Sample reaches a flow cuvette through this stem. Heights are from the cuvette's base, in mm.

- Lower end: a socket 1.3 across with a 118° conical floor that starts at 12.0. A 0.7 hole goes on from the middle of the floor. The stem is cemented in, and no cement may enter the bore.
- Head: a 1.3 guide hole from 24.2 to 32.4, in which the stem must slide; the head's top is at 35.
- Hose: silicone, 1 bore and 3 outside, pushed on 6 deep by hand with 10 N at most. Leave room for fingers below it. Nothing may stand above 60.

The hose may pull with 11 N, and people will knock the free end sideways. The stem should hold no more than 20 µl and pass 0.6 particles. It carries blood samples, water, detergent and 70% ethanol at 4 to 50 °C. Build rate: 2,000 a year.

A plain length of hard-drawn stainless steel 316 capillary does this job: it resists the liquids, and its hardness helps against knocks. It is cut from stock, ground at one end and rounded at the other.

The outside is 1.2 mm. That slides in the 1.3 mm holes, leaves 0.05 mm for cement and stretches the hose by a fifth. The push comes to about 0.35 MPa × π × 1.2 × 6 × 0.5 = 4 N. The bore is 0.7 mm, flush with the hole below; over 39 mm it holds 15 µl.

The lower end is ground to the socket's 118° cone, so the whole 0.25 mm wall seats and keeps cement out of the bore. The top then stands at 50.8 mm, 15.8 above the head, which leaves more than 9 mm below the hose.

At the top the outer edge is rounded by 0.1 mm and the bore's edge cleared of burrs. Left sharp from the cut, they could scrape the hose's bore and cut a finger where there is blood. The rounding leaves an end face 1.2 − 2 × 0.1 = 1.0 mm across, no wider than the hose's bore, so the hose starts on the curve.

The weak point is a side push. From the guide's mouth the lever is 18.4 mm, so lasting bending starts at 690 × 0.15 / 18.4 = 5.6 N.

The part in OpenSCAD (millimetres):

```openscad
// Inlet tube, upright. z = 0 is its lower tip, which sits 11.8 above the cuvette's base.

$fn = 96;

POINT_ANGLE = 118;  // of the socket's conical floor
POINT_SLOPE = tan(90 - POINT_ANGLE / 2);
TUBE_WALL = 0.25;
INLET_D = 1.2;
INLET_L = 39;
TOP_R = 0.1;  // rounds the top's outer edge, for hose and fingers; the bore's edge is only deburred
d = INLET_D;
length = INLET_L;

r = d / 2;

module stem() {
    rotate_extrude()
        polygon([
            [r - TUBE_WALL, 0],
            [r, TUBE_WALL * POINT_SLOPE],
            for (a = [0 : 15 : 90])
                [r - TOP_R + TOP_R * cos(a), length - TOP_R + TOP_R * sin(a)],
            [r - TUBE_WALL, length]
        ]);
}

stem();
```
